Chips, dust and mist must be kept out of the ball guide of a deburring holder, where its spindle leaves the housing. The datum is the housing's front face. A groove for the seal lies from 1 to 2 mm behind it and is 19 mm in diameter, in a bore of 17 mm. The ground spindle is 16 mm across, runs through on the same axis, and slides 10 mm back and forth. Both turn together at up to 15,000 rpm, so there is no rotation between them. The spring that returns the spindle has only 4.6 N at rest, and the seal should use no more than about 1 N of it. It is tucked into the groove by hand, before the spindle goes in, and is replaced when worn. Expect 1,500 a year, plus spares.

Drag matters more here than a perfect seal. A rubber lip tight enough to wipe could use up much of the 4.6 N, so I choose soft felt, soaked in oil. I expect about 0.5 N from it, which has to be tested.

The ring fills the groove, at 19 mm across and 1 mm thick. Its bore is 15.6 mm, for a 16 mm spindle. The felt is thus 1.7 mm wide in a space of 1.5 mm and is squeezed by 12%, which keeps it in touch with the spindle as it wears. Being only 1 mm thick, it touches little of the spindle, and being so narrow, it folds easily through the 17 mm bore.

It is laser cut from sheet, since a ring this narrow is hard to cut cleanly with a steel-rule die.

The part in OpenSCAD (millimetres):

```openscad
// Wiper, built forward from its rear face, which lies 2 mm behind the housing's front face.

$fn = 96;

wiper_d = 19;
wiper_bore = 15.6;
wiper_t = 1;

linear_extrude(wiper_t)
    difference() {
        circle(d = wiper_d);
        circle(d = wiper_bore);
    }
```
